Two finger cores of a prosthetic hand, each 4 mm thick with a 3.5 mm hole, stand with their inner faces at z = 0 and z = 14 mm, and this pin ties them together and drives both. A coupler swings on it by a bush of 5 mm bore between z = 4.7 and 7.7, and must be kept there with 0.1 mm of play on each side. The coupler pulls with up to 1,000 N when the fingers are forced open until the drive's overload clutch gives; outside each core there is a well 8.6 mm wide for whatever holds the pin, and 1,500 are needed a year.

Bending decides this pin, because the coupler pulls between the two fingers. Taken as resting in the middle of each core, 18 mm apart, it sees 1,000 × 8.2 × 9.8 / 18 = 4,460 N mm.

A 7 mm collar from z = 0 to 4.6 sets one side of the coupler, and an E-clip at 7.8 the other. The clip lets the coupler go on from the open end. Its groove leaves only 4 mm of steel and is the weakest place, at about 3,740 / 6.28 = 595 MPa. I therefore turn the pin from 42CrMo4 bar bought quenched and tempered, with 900 MPa yield, so it needs no hardening afterwards. It is blackened.

The journal is 4.96 mm for the bush. At each end a 3.48 mm spigot locates the core, and an M3 thread behind it takes a cap nut, which pulls the core against the pin's shoulder.

CAD program (build123d, mm):

```python
"""Cross pin."""

from build123d import *

M3 = 3
RUN = 0.04
MID_W = 3
FINGER_PITCH = 18
FINGER_CORE_T = 4
INDEX_W, MIDDLE_W = MID_W + FINGER_PITCH / 2, MID_W - FINGER_PITCH / 2
COUPLER_W = 1.2
COUPLER_T = 2.5
EYE_FLANGE = 0.5
PIN_D = 5
PIN_COLLAR = 7
CROSS_SPIGOT = 3.5
CLIP_D, CLIP_T = 4, 0.7  # DIN 6799 4
CLIP_W = COUPLER_W + COUPLER_T + 0.1


def polygon(points):
    return Face(Wire.make_polygon(points))


def half_section(points):
    """A turned piece's half section from (diameter, z)."""
    return polygon([(d / 2, 0, z) for d, z in points])


def clip_groove():
    return [(PIN_D - RUN, CLIP_W), (CLIP_D, CLIP_W), (CLIP_D, CLIP_W + CLIP_T + 0.05), (PIN_D - RUN, CLIP_W + CLIP_T + 0.05)]


def cross_pin_section():
    """Ties the two fingers together and carries the coupler; z = 0 here is z = 4 mm in the brief."""
    stud = [(CROSS_SPIGOT - 0.02, 0), (CROSS_SPIGOT - 0.02, 2.4), (M3, 2.7), (M3, FINGER_CORE_T + 2.65), (M3 - 0.7, FINGER_CORE_T + 3), (0, FINGER_CORE_T + 3)]
    far, near = MIDDLE_W + FINGER_CORE_T / 2, INDEX_W - FINGER_CORE_T / 2
    return [*((d, far - z) for d, z in stud[::-1]), (PIN_COLLAR, far), (PIN_COLLAR, COUPLER_W - EYE_FLANGE - 0.1), (PIN_D - RUN, COUPLER_W - EYE_FLANGE - 0.1), *clip_groove(),
            (PIN_D - RUN, near), *((d, near + z) for d, z in stud)]


with BuildPart() as pin:
    revolve(half_section(cross_pin_section()), Axis.Z)

result = pin.part
```
